- Target that tells an inductive switch when a router's axis is home. Two places on each machine use it, so 400 a year.
- Datum: midway between two M3 threads, 10 apart, on a flat seat.
- The switch's underside passes 23 above the seat in one place and 24 in the other. It senses steel up to 5 away, about 6 to 9 left of the datum, and lies from about 22 to 39 behind the threads.
- In one place a rail stands behind the seat, from 2 left to 18 right of the datum, starting 22 back. A grease nipple, 7 wide, stands 8 right and 14.5 back. A wall rises 18 left of the datum, with a fillet of 7 at its root, and left of the rail a flat face stands 36.5 back.
- No contact and no load; chips and dust.

The target has to rise from the seat and reach back over it, so it is a Z bent from 2 mm DC01 sheet. Steel gives an inductive switch its full range, and zinc keeps it from rusting.

Its top lies 21 above the seat. That leaves gaps of 2 and 3 mm, inside the 5 mm range but wide enough for a little dust.

The tab is set to one side: 13 wide, from 3 to 16 left of the datum. It covers the sensing spot and passes 1 mm beside the rail. It reaches 34.5 behind the threads, under most of the switch, and stops 2 mm short of the face beside the rail. Left of the foot it starts 7 above the seat, which clears the wall's fillet; the wall itself is 2 mm away.

The foot is 20 wide with two 3.4 mm holes. Its right side is cut back to 6.5 behind them, which clears the nipple. Two bends and one flat outline make the whole piece, and it serves both places.

The model, in OpenSCAD:

```openscad
// Striker.

$fn = 96;

eps = 0.01;
CLEARANCE_3 = 3.4;
STRIKER_W = 20;
STRIKER_TAB = [-16, -3];
STRIKER_WAIST = [-5, 7];
STRIKER_T = 2;
STRIKER_FOOT = 17;
STRIKER_H = 21;
STRIKER_REACH = 23;
STRIKER_HOLES = [for (a = [-1, 1]) [a * 5, -11.5]];

module block(x, y, z) {
    translate([x[0], y[0], z[0]])
        cube([x[1] - x[0], y[1] - y[0], z[1] - z[0]]);
}

// A quarter turn about centre, starting at angle start; way is 1 or -1.
function bend(centre, r, start, way) =
    let (steps = $fn / 4)
    [for (i = [0 : steps])
        let (a = start + way * 90 * i / steps)
        centre + r * [cos(a), sin(a)]];

// The section of bent sheet: foot, web and tab, with inside radius r.
module folded(t, r) {
    low = [-t - r, t + r];
    high = [r, STRIKER_H - t - r];
    polygon(concat(
        [[-STRIKER_FOOT, 0]],
        bend(low, r + t, -90, 1),
        bend(high, r, 180, -1),
        [[STRIKER_REACH, STRIKER_H - t], [STRIKER_REACH, STRIKER_H]],
        bend(high, r + t, 90, 1),
        bend(low, r, 0, -1),
        [[-STRIKER_FOOT, t]]
    ));
}

// Its tab stands to one side of its foot, clear of the rail and of the grease nipple.
// The seat is z = 0 and +y points back; the datum between the threads lies at y = -11.5.
module striker() {
    left = STRIKER_TAB[0];
    right = STRIKER_TAB[1];
    half = STRIKER_W / 2;

    difference() {
        translate([left, 0, 0])
            rotate([90, 0, 90])
                linear_extrude(half - left)
                    folded(STRIKER_T, STRIKER_T);
        block([left - eps, -half], [-STRIKER_REACH, STRIKER_REACH], [-eps, STRIKER_WAIST[1]]);
        block([right, half + eps], [STRIKER_WAIST[0], STRIKER_REACH + eps], [-eps, STRIKER_H + eps]);
        for (p = STRIKER_HOLES)
            translate([p[0], p[1], -eps])
                cylinder(d = CLEARANCE_3, h = STRIKER_T + 2 * eps);
    }
}

striker();
```
